- Lever on the end wall of an overhead switch, swung through 105 degrees from the floor by a hookstick with a hook up to 20 mm across. 1,500 a year.
- Datum: shaft axis and the shaft's seat for this part.
- Shaft end: 20 mm round with four flats, 15 mm across, 3.8 mm long. An M8 bolt with a 24 mm washer clamps the lever.
- Turning takes about 30 N m by estimate; the hookstick may need at most 200 N. The lever must stand 200 N in the swing or straight outward.
- In OFF a padlock with a 7 mm shackle joins the lever to a fixed bracket. The bracket's 3 mm upright leg stands 191 mm from the shaft, reaches 25.3 mm out from the seat, and has an 8 mm hole 16.3 mm out.
- Room: 290 mm from the shaft.
- Indoor, dry.

The hand force sets the length. With the eye 222 mm from the shaft, 30 N m takes 30,000 / 222 = 135 N. The eye is 25 mm, so a 20 mm hook enters easily.

I make the lever from 4 mm S355, embossed and blanked in a die, bent on the brake and powder-coated. At 180 mm it steps outward by 28 mm. The step faces the bracket's leg about 7 mm away, so one shackle passes through both, and the outer arm clears the bracket by 2.7 mm. The 8 mm padlock hole lies about one thickness from each bend, so it is drilled last.

The hub is 70 mm wide. With 200 N pulling outward it sees 200 x 207 / 187 = 221 MPa at the washer's edge. The arm then narrows to 42 mm, where flat plate would reach 238 MPa. A rib 90 x 7 mm, raised 3 mm, doubles the stiffness of that stretch but does not lower the stress: its crest sees 200 x 133 / 108 = 246 MPa, under the 355 MPa at which S355 yields. A small round pad is embossed nearer the hub.

The shaft hole has 0.3 mm of play and matches the flats, so the bolt only clamps and the flats carry the torque.

The model, in CadQuery:

```python
"""Handle."""

import cadquery as cq

PLATE = 4
PLAY = 0.3
PADLOCK_X = -24
PADLOCK = 8
KEY = 20
KEY_FLATS = 15
HANDLE_X = -7.7
HANDLE_STEP = 180
HANDLE_CRANK = 28
HANDLE_BAR = 34
EYE_AT, EYE = (219, -35), 25
HANDLE_RIBS, RIB_R, RIB_RISE = [(44, 6, 6), (113, 90, 7)], 2.5, 3  # place along the handle, length, width


def square(height, play=0.0):
    flats = cq.Workplane("XY").rect(KEY_FLATS + play, KEY_FLATS + play).extrude(height)
    return cq.Workplane("XY").circle((KEY + play) / 2).extrude(height).intersect(flats)


def emboss(body, x, y, z, length, width, radius, rise, thickness):
    """A raised pad with walls at 45 degrees, hollow from behind."""
    foot = cq.Sketch().rect(length + 2 * rise, width + 2 * rise).vertices().fillet(radius + rise)
    top = cq.Sketch().rect(length, width).vertices().fillet(radius)
    pad = (
        cq.Workplane("XY", origin=(x, y, z))
        .placeSketch(foot, top.moved(cq.Location(cq.Vector(0, 0, rise))))
        .loft(ruled=True)
    )
    return body.union(pad).cut(pad.translate((0, 0, -thickness)))


m, bar, knee = PLATE / 2, HANDLE_BAR / 2, HANDLE_STEP + 18
height = HANDLE_CRANK + PLATE

# Bent sheet; the inside radius is one thickness
handle = (
    cq.Workplane("XZ")
    .moveTo(-50, 0)
    .lineTo(HANDLE_STEP - m - PLATE, 0)
    .tangentArcPoint((HANDLE_STEP + m, 2 * PLATE), relative=False)
    .lineTo(HANDLE_STEP + m, HANDLE_CRANK - PLATE)
    .tangentArcPoint((HANDLE_STEP + m + PLATE, HANDLE_CRANK), relative=False)
    .lineTo(260, HANDLE_CRANK)
    .lineTo(260, height)
    .lineTo(HANDLE_STEP + m + PLATE, height)
    .tangentArcPoint((HANDLE_STEP - m, HANDLE_CRANK - PLATE), relative=False)
    .lineTo(HANDLE_STEP - m, 2 * PLATE)
    .tangentArcPoint((HANDLE_STEP - m - PLATE, PLATE), relative=False)
    .lineTo(-50, PLATE)
    .close()
    .extrude(70, both=True)
)

points = [(-38, -35), (54, -35), (86, -21), (128, -21), (150, -bar), (knee, -bar), (EYE_AT[0] - 12, EYE_AT[1] - 8),
          (EYE_AT[0] + 19, EYE_AT[1] + 4), (knee + 10, bar), (150, bar), (128, 21), (86, 21), (54, 35), (-38, 35)]
outline = (
    cq.Workplane("XY")
    .placeSketch(cq.Sketch().polygon(points + points[:1]).vertices().fillet(14))
    .extrude(height)
    .union(cq.Workplane("XY").center(*EYE_AT).circle((EYE + 15) / 2).extrude(height))
    .cut(cq.Workplane("XY").center(*EYE_AT).circle(EYE / 2).extrude(height))
    .cut(square(height, PLAY))
)
handle = handle.intersect(outline)

for x, length, width in HANDLE_RIBS:
    handle = emboss(handle, x, 0, PLATE, length, width, RIB_R, RIB_RISE, PLATE)

padlock = (
    cq.Workplane("YZ", origin=(HANDLE_STEP, 0, HANDLE_X - PADLOCK_X))
    .circle(PADLOCK / 2)
    .extrude(m, both=True)
)
result = handle.cut(padlock)
```
